Three conveyor belts share one hexagon drive shaft. Each toothed pulley needs a hub that carries it, runs in two ball bearings and lets the shaft be threaded through from one end.

All positions are from the pulley's mid-plane:
- Pulley: aluminium, 34 mm wide, bore 30 mm, keyway for an 8 × 7 × 28 mm key.
- Bearings: 25 mm bore, 12 mm wide, inner rings from 21 to 33 mm on each side. The inner rings turn with the hub.
- Shaft: hexagon, 17 mm across flats.
- Spacer tubes of 24 mm outside diameter meet the hub's ends at 37 mm.
- Worst torque: 48 N m, if one belt takes the whole drive.
- 180 a year, for indoor use.

Everything sits on one axis, so this is a turned part, in C45. It is 74 mm long, with 25.01 mm journals at both ends for a light press in the bearings that turn with it.

The pulley is pressed over a 30.03 mm seat from one side, up to a 36 mm collar. The seat has to be plain toward that side, so only the other end carries the collar. The key takes 48 / 0.015 = 3.2 kN, about 40 MPa on its 20 mm of straight flank in the hub.

A hexagon of 17.2 mm is broached through, which gives the shaft sliding room. The keyway lies over a flat of the hexagon, where 2.4 mm of steel remains; over a corner there would be about 1 mm. Both mouths are coned by 2 mm, so the shaft finds its way through three hubs in a row. The seats are ground.

CAD program (FreeCAD, mm):

```python
"""Pulley hub. The pulley is pressed on from -z, over a key toward +y."""

import math

import FreeCAD as App
import Part
from FreeCAD import Vector

BEARING_BORE = 25
BEARING_JOURNAL = BEARING_BORE + 0.01
SPACER_D = 31
LEAD_IN = 0.5
LANE_W = 40
PULLEY_W = 34
SHAFT_AF = 17
SHAFT_PLAY = 0.2
HUB_D, HUB_COLLAR, HUB_LEAD_IN, HUB_KEY_W, HUB_KEY_H, HUB_KEY_L, HUB_KEY_SEAT = 30, 36, 2, 8, 7, 28, 11
HUB_SEAT = HUB_D + 0.03  # p6
SIDE_T = 6
SIDE_Y = LANE_W / 2 + SIDE_T
HOUSING_H = 11
HOUSING_IN = 5


def outline(points):
    """A closed outline in the XZ plane."""
    corners = [Vector(x, 0, z) for x, z in points]
    return Part.Face(Part.makePolygon(corners + corners[:1]))


def hexagon(across_flats, z=0):
    radius = across_flats / 2 / math.cos(math.pi / 6)
    corners = [
        Vector(radius * math.cos(i * math.pi / 3), radius * math.sin(i * math.pi / 3), z)
        for i in range(6)
    ]
    return Part.Face(Part.makePolygon(corners + corners[:1]))


def make_hub_key():
    x, y, z = HUB_KEY_W / 2, HUB_KEY_SEAT, (HUB_KEY_L - HUB_KEY_W) / 2
    slot = Part.Wire([
        Part.LineSegment(Vector(x, y, -z), Vector(x, y, z)).toShape(),
        Part.Arc(Vector(x, y, z), Vector(0, y, HUB_KEY_L / 2), Vector(-x, y, z)).toShape(),
        Part.LineSegment(Vector(-x, y, z), Vector(-x, y, -z)).toShape(),
        Part.Arc(Vector(-x, y, -z), Vector(0, y, -HUB_KEY_L / 2), Vector(x, y, -z)).toShape(),
    ])
    return Part.Face(slot).extrude(Vector(0, HUB_KEY_H, 0))


r, seat, end, face, mouth = BEARING_JOURNAL / 2, SIDE_Y - HOUSING_IN, SIDE_Y + HOUSING_H, PULLEY_W / 2, SHAFT_AF / 2 + HUB_LEAD_IN
press, key = HUB_SEAT / 2, make_hub_key()
journal = [(SHAFT_AF / 2, end - HUB_LEAD_IN), (mouth, end), (r - LEAD_IN, end), (r, end - LEAD_IN), (r, seat)]
middle = [(SPACER_D / 2, seat), (SPACER_D / 2, seat - 1), (HUB_COLLAR / 2, seat - 1), (HUB_COLLAR / 2, face), (press, face), (press, LEAD_IN - seat), (press - LEAD_IN, -seat)]
profile = outline(journal + middle + [(x, -z) for x, z in journal[::-1]])
part = profile.revolve(Vector(0, 0, 0), Vector(0, 0, 1), 360)
part = part.cut(hexagon(SHAFT_AF + SHAFT_PLAY, -end).extrude(Vector(0, 0, 2 * end)))
part = part.cut(key)

result = part.removeSplitter()
Part.show(result)
```
